- Closes a drone's tail and steadies its gas cylinder. Millimetres: x across, y aft of centre, z above ground.
- Hull: ends at y 160, 246 wide, z 329 to 450. M3 screws at y 152: (x ±123, z 422), (x ±50, z 329).
- Lid: to z 495, laps 6 over the tail.
- Cylinder: axis z 520, lowered from above. Its 30 neck shows between dome (y 209.7) and regulator (y 225, 32 wide). It may neither slide nor turn; 60 N along the axis.
- Two arm collars, 29 spigots, z 422, in walls 205 from centre, square to arms at 61 degrees to x.
- Two leg sockets, 24 x 18, pass out through the shell across the hull's end: middles at (x ±106.2, y 158, z 404), leaning 19 degrees outward on their way down.
- Rear wall, y 201: battery bays 75 x 45 at z 367, plugs 16 wide at x ±19.5 up to z 399; door screws M3 at z 367 ±30.5; at (x, z): coupling 10 across (52, 380), button M12 (24, 422), socket M16 (-24, 422).
- Light rain; 60 yearly.

So many openings, lugs and slopes in one shell would need a mould with several slides. For 60 a year I sinter it from PA12, then fill and paint it. Walls are 2 mm, and 1.8 mm in the upper part.

A yoke rises from the shell into the gap at the cylinder's neck. Its slot is 31 mm wide with a flared mouth, so the neck drops in. It clears the dome by 0.4 mm and the regulator by 0.3 mm, which limits sliding. Two ears, 33 mm apart, hold the 32 mm regulator upright. At the foot of the yoke's window, 60 N x 68 mm / 1,120 mm3 gives under 4 MPa.

Four lugs reach forward into the hull and hold brass inserts for its screws. A tongue under the lid's lap leaves room for a foam seal. The battery opening is 1.5 mm larger than the bays all round, with notches above it for the plugs.

The floor and upturned sides of the trough under the cylinder run solidly into the rear wall and its ledge, and are 3.6 mm thick there. A seam of 0.3 mm, such as the lid needs at the nose, would leave a slit over 20 mm long on each side of the yoke and let rain in.

CAD program (CadQuery, mm):

```python
"""Tail cover."""

import math
import cadquery as cq

CORNER_ANGLE = 61
ARM_Z = 422
COLLAR_SPIGOT_D = 29
HULL_SIDE, HULL_CORNER, HULL_NOSE = 123, 205, 201  # its three kinds of wall, from the centre
WALL = 2
DECK_Z, STEP_Z, BELLY_Z = 450, 397, 329
BELLY_INSET = (14, 23)  # at the step and at the floor
CHIN_HALF = (77, 63)
LEDGE, LEDGE_T = 7, 2.5
SEAM_Y, SEAM = 160, 0.3  # the tail comes off here
LAP, LAP_LINE = 6, [(44, 442.7), (61, 468), (70, 480), (84, 480), (102, 471), (111, 460), (113, 450)]  # the lid laps over a tongue of the tail: length; x and z
SEAL_GAP = 0.7
LID_WALL = 1.8
LID = [(DECK_Z, 118, 200, 197, 14), (462, 117.5, 196.5, 185, 14), (474, 115.5, 192, 173, 14), (484, 111.5, 185.5, 163, 14), (491, 105, 178, 156, 12), (495, 95, 169, 151, 10)]  # z, side, corner, nose, radius
LID_Z = LID[-1][0]
TROUGH = [(41.5, 445), (57.5, 470), (72, 499)]
TAIL_SCREW_Y, TAIL_SCREW_Z, TAIL_SCREW_X = 152, 422, 50
TANK_Z = 520
YOKE = [(184, 444), (200, 434), (201, 434), (224.7, 470), (224.7, 522), (210.1, 522), (210.1, 495)]  # y and z of the tail's yoke, which stands between dome and regulator
YOKE_W, YOKE_SLOT, YOKE_WINDOW, YOKE_EAR, YOKE_EAR_Z = 42, 31, (452, 490), (4.5, 6, 10), 489  # its ears keep the regulator upright
SKID_X = 243
SKID_Z = 16
LEG_Y, LEG_SPLAY = 158, 19
PLATE_T = 3
SOCKET_H = 30
LOWER_Z, UPPER_Z = ARM_Z - SOCKET_H / 2 - PLATE_T, ARM_Z + SOCKET_H / 2
LEG_TOP_X = SKID_X - (LOWER_Z - SKID_Z) * math.tan(math.radians(LEG_SPLAY))
LEG_BLOCK, LEG_BLOCK_R, LEG_BLOCK_OFF = (24, 18, 44), 4, 3  # the leg's axis lies off the middle
BATTERY = (34, 105, 43)
BATTERY_Z = 366
HOLDER_WALL = 1.6
XT60 = (16, 16, 8)
BAY_PLAY = 1
BAY_ROOF = 2
BAY_FLARE = 1.5
BAY_X = BATTERY[0] / 2 + BAY_PLAY + 1.5
HOLDER_TOP = BATTERY[2] / 2 + BAY_ROOF + HOLDER_WALL
BAYS = (2 * (BAY_X + BAY_PLAY) + BATTERY[0], BATTERY[2] + BAY_ROOF)
DOOR_Z = BATTERY_Z + BAY_ROOF / 2
DOOR_SCREW_Z = 30.5
BULKHEAD, BUTTON, TAIL_PLUG = (52, 380), (24, 422), (-24, 422)  # x and z on the tail
INSERT_HOLE = 4
UP = (True, True, False)
SIDES = (-1, 1)


def polar(r, angle):
    return r * math.cos(math.radians(angle)), r * math.sin(math.radians(angle))


def whole(quarter):
    """An outline that is symmetric about both axes, from its first quarter."""
    half = [*quarter, *[(-x, y) for x, y in reversed(quarter)]]
    return [*half, *[(-x, -y) for x, y in half]]


def plan(z, side, corner, nose, radius):
    """The eight-sided outline of the fuselage; its corner walls are square to the arms."""
    c, s = polar(1, CORNER_ANGLE)
    points = whole([(side, (corner - side * c) / s), ((corner - nose * s) / c, nose)])
    outline = cq.Wire.makePolygon([cq.Vector(x, y, z) for x, y in points], close=True)
    return outline.fillet2D(radius, outline.Vertices())


def hull_plan(z, inset, radius=9):
    return plan(z, HULL_SIDE - inset, HULL_CORNER - inset, HULL_NOSE - inset, radius)


def prism(outline, height):
    return cq.Workplane("XY").add(outline).toPending().extrude(height)


def trough(wall, reach):
    (x0, z0), (x1, z1), (x2, z2) = TROUGH
    x0, z0, x1, x2 = x0 + 0.6 * wall, z0 - wall, x1 + 1.2 * wall, x2 + 1.1 * wall
    return (
        cq.Workplane("XZ")
        .moveTo(-x0, z0)
        .lineTo(x0, z0)
        .threePointArc((x1, z1), (x2, z2))
        .lineTo(-x2, z2)
        .threePointArc((-x1, z1), (-x0, z0))
        .close()
        .extrude(reach, both=True)
    )


def hull_body(wall):
    """Band, belly and chin: the outside, or with a wall the room within."""
    top = DECK_Z - LEDGE_T * bool(wall)
    high, low = (half - wall for half in CHIN_HALF)
    taper = (
        cq.Workplane("XZ")
        .polyline([(-low, BELLY_Z + wall), (low, BELLY_Z + wall), (high, STEP_Z + wall), (-high, STEP_Z + wall)])
        .close()
        .extrude(HULL_NOSE + 5, both=True)
    )
    chin = prism(hull_plan(BELLY_Z + wall, wall, 9 - wall), STEP_Z - BELLY_Z).intersect(taper)
    lean = wall * (BELLY_INSET[1] - BELLY_INSET[0]) / (STEP_Z - BELLY_Z)
    body = prism(hull_plan(STEP_Z + wall, wall, 9 - wall), top - STEP_Z - wall)
    if not wall:
        body = body.faces(">Z").edges().chamfer(1.2)
    belly = cq.Solid.makeLoft([
        hull_plan(BELLY_Z + wall, BELLY_INSET[1] + wall - lean, 9 - wall),
        hull_plan(STEP_Z + wall, BELLY_INSET[0] + wall - lean, 9 - wall),
    ])
    return body.union(cq.Workplane(obj=belly)).union(chin)


def lower_shell():
    shell = (
        hull_body(0)
        .cut(hull_body(WALL))
        .cut(prism(hull_plan(DECK_Z, LEDGE, 5), -2 * LEDGE_T))
        .cut(trough(0, HULL_NOSE + 5))
        .cut(trough(LID_WALL + SEAM, HULL_NOSE - WALL))
    )
    spigot = cq.Workplane("YZ", origin=(HULL_CORNER - 5, 0, ARM_Z)).circle((COLLAR_SPIGOT_D + 0.3) / 2).extrude(10)
    for angle in (CORNER_ANGLE, 180 - CORNER_ANGLE):
        shell = shell.cut(spigot.rotate((0, 0, 0), (0, 0, 1), angle))
    leg = leg_bar(0.4).rotate((0, 0, 0), (0, 1, 0), -LEG_SPLAY).translate((LEG_TOP_X, LEG_Y, LOWER_Z))
    return shell.cut(leg).cut(leg.mirror("YZ"))


def lid_body(wall):
    sections = [plan(z - wall * (z - DECK_Z) / (LID_Z - DECK_Z), side - wall, corner - 1.1 * wall, nose - 1.4 * wall, radius - wall) for z, side, corner, nose, radius in LID]
    return cq.Workplane(obj=cq.Solid.makeLoft(sections))


def upper_shell():
    room = lid_body(LID_WALL).cut(trough(LID_WALL, HULL_NOSE + 5))
    above = cq.Workplane("XY", origin=(0, 0, DECK_Z)).box(2 * HULL_SIDE, 3 * HULL_NOSE, HULL_SIDE, centered=UP)
    floor = trough(LID_WALL, HULL_NOSE - WALL - SEAM).cut(above)
    return lid_body(0).cut(room).union(floor).cut(trough(0, HULL_NOSE + 5))


def under_lap(depth, y0, y1):
    """All that lies more than depth under the lid's lap, from y0 to y1."""
    half = [*LAP_LINE, (LAP_LINE[-1][0], STEP_Z)]
    return (
        cq.Workplane("XZ", origin=(0, y0, 0))
        .polyline([*[(-x, z) for x, z in half], *reversed(half)])
        .close()
        .offset2D(-depth, "intersection")
        .extrude(y0 - y1)
    )


def lap_strip(top, bottom, y0, y1):
    """A strip across trough and shoulders, between two depths under the lap."""
    below = cq.Workplane("XY").box(2 * HULL_SIDE, 3 * HULL_NOSE, 2 * UPPER_Z)
    beside = (
        cq.Workplane("XY")
        .pushPoints([(-HULL_SIDE, 0), (HULL_SIDE, 0)])
        .box(HULL_SIDE / 2, 3 * HULL_NOSE, 2 * (DECK_Z + SEAM))
    )
    return under_lap(top, y0, y1).cut(under_lap(bottom, y0, y1)).cut(below).cut(beside)


def lap_flange(depth, y0, y1):
    """It fills from the upper shell down to a depth under the lap."""
    sill = cq.Workplane("XY", origin=(0, SEAM_Y, UPPER_Z)).box(2 * TROUGH[1][0], 4 * LAP, DECK_Z + 1 - UPPER_Z, centered=UP)
    slab = cq.Workplane("XY", origin=(0, (y0 + y1) / 2, DECK_Z)).box(2 * HULL_SIDE, y1 - y0, 2 * HULL_SIDE)
    return (
        lid_body(LID_WALL / 2)
        .union(sill)
        .intersect(slab)
        .cut(trough(LID_WALL / 2, HULL_NOSE))
        .cut(under_lap(depth, 0, HULL_NOSE))
    )


def neck_yoke():
    """It keeps the cylinder from sliding and from turning."""
    low, high = YOKE_WINDOW
    rear, top = YOKE[4]
    slot = cq.Workplane("XZ", origin=(0, 0, top)).slot2D(2 * (top - TANK_Z + 1.5) + YOKE_SLOT, YOKE_SLOT, 90).extrude(-rear)
    lead_in = cq.Workplane("XZ", origin=(0, 0, top)).polygon(4, YOKE_SLOT + 2 * math.sqrt(2)).extrude(-rear)
    window = (
        cq.Workplane("XY", origin=(0, 0, (low + high) / 2))
        .box(YOKE_SLOT, rear, high - low, centered=(True, False, True))
        .edges("|Y")
        .fillet(6)
    )
    yoke = cq.Workplane("YZ").polyline(YOKE).close().extrude(YOKE_W / 2, both=True).cut(slot).cut(lead_in).cut(window)
    floor, wall = TROUGH[0][1] - 1, HULL_NOSE - 1
    for s in SIDES:
        ear = (
            cq.Workplane("XY", origin=(s * (YOKE_W - YOKE_EAR[0]) / 2, rear, YOKE_EAR_Z))
            .box(*YOKE_EAR, centered=(True, False, True))
        )
        # ribs inside the tail
        rib = (
            cq.Workplane("YZ", origin=(s * YOKE_W / 4, 0, 0))
            .polyline([(SEAM_Y + LAP, floor), (wall, floor), (wall, LOWER_Z + 4)])
            .close()
            .extrude(WALL / 2, both=True)
        )
        yoke = yoke.union(ear).union(rib)
    return yoke


def trough_end():
    """It joins the trough's floor and sides to the rear wall and its ledge, so that no rain gets in."""
    start, end = HULL_NOSE - LEDGE - 0.5, HULL_NOSE - WALL + 0.5
    slab = (
        cq.Workplane("XY", origin=(0, start, DECK_Z - HULL_SIDE))
        .box(2 * HULL_SIDE, end - start, HULL_SIDE, centered=(True, False, False))
    )
    return trough(2 * LID_WALL, HULL_NOSE).cut(trough(0, HULL_NOSE + 5)).intersect(slab)


def leg_bar(play):
    width, depth, length = LEG_BLOCK
    return (
        cq.Workplane("XY", origin=(-LEG_BLOCK_OFF, 0, -length - 60))
        .box(width + 2 * play, depth + 2 * play, length + 60 + 6, centered=UP)
        .edges("|Z")
        .fillet(LEG_BLOCK_R + play)
    )


behind_seam = (
    cq.Workplane("XY", origin=(0, SEAM_Y + SEAM, DECK_Z))
    .box(3 * HULL_SIDE, 2 * HULL_NOSE, 2 * HULL_SIDE, centered=(True, False, True))
)
tail = lower_shell().union(upper_shell()).intersect(behind_seam)
tail = tail.union(trough_end()).union(neck_yoke())

# a tongue under the lid, and lugs that reach into the hull
tail = tail.union(lap_flange(SEAL_GAP + 1, SEAM_Y + SEAM, SEAM_Y + SEAM + WALL))
tail = tail.union(lap_strip(SEAL_GAP, SEAL_GAP + LID_WALL, SEAM_Y - LAP, SEAM_Y + SEAM + WALL))
for s in SIDES:
    tail = (
        tail
        .union(cq.Workplane("XY", origin=(s * (HULL_SIDE - WALL - 3.1), SEAM_Y - 5, TAIL_SCREW_Z)).box(6, 16, 10))
        .union(cq.Workplane("XY", origin=(s * (HULL_SIDE - WALL - 2), SEAM_Y + 2, TAIL_SCREW_Z)).box(5, 3, 10))
        .cut(
            cq.Workplane("YZ", origin=(s * (HULL_SIDE - WALL), TAIL_SCREW_Y, TAIL_SCREW_Z))
            .circle(INSERT_HOLE / 2)
            .extrude(-s * 7)
        )
        .union(cq.Workplane("XY", origin=(s * TAIL_SCREW_X, SEAM_Y - 2, BELLY_Z + WALL + 3.1)).box(10, 22, 6))
        .union(cq.Workplane("XY", origin=(s * TAIL_SCREW_X, SEAM_Y + 5, BELLY_Z + WALL)).box(10, 8, 2))
        .cut(
            cq.Workplane("XY", origin=(s * TAIL_SCREW_X, TAIL_SCREW_Y, BELLY_Z + WALL))
            .circle(INSERT_HOLE / 2)
            .extrude(7)
        )
    )

# battery opening, gas coupling, button and plug
face = cq.Workplane("XZ", origin=(0, HULL_NOSE, 0))
seats = [(0, DOOR_Z + s * DOOR_SCREW_Z) for s in SIDES]
tail = tail.union(face.pushPoints(seats).circle(8 / 2).extrude(7))
tail = tail.cut(face.pushPoints(seats).circle(INSERT_HOLE / 2).extrude(5.5))
tail = tail.cut(
    cq.Workplane("XY", origin=(0, HULL_NOSE, DOOR_Z))
    .box(BAYS[0] + 2 * BAY_FLARE, 2 * WALL + 2, BAYS[1] + 2 * BAY_FLARE)
)
tail = tail.cut(
    cq.Workplane("XY", origin=(0, HULL_NOSE, BATTERY_Z))
    .pushPoints([(s * BAY_X, 0) for s in SIDES])
    .box(XT60[0] + 4, 2 * WALL + 2, HOLDER_TOP + XT60[2] + BAY_FLARE, centered=UP)
)
for place, d in ((BULKHEAD, 12), (BUTTON, 12.3), (TAIL_PLUG, 16.3)):
    tail = tail.cut(face.pushPoints([place]).circle(d / 2).extrude(WALL + 1))

result = tail
```
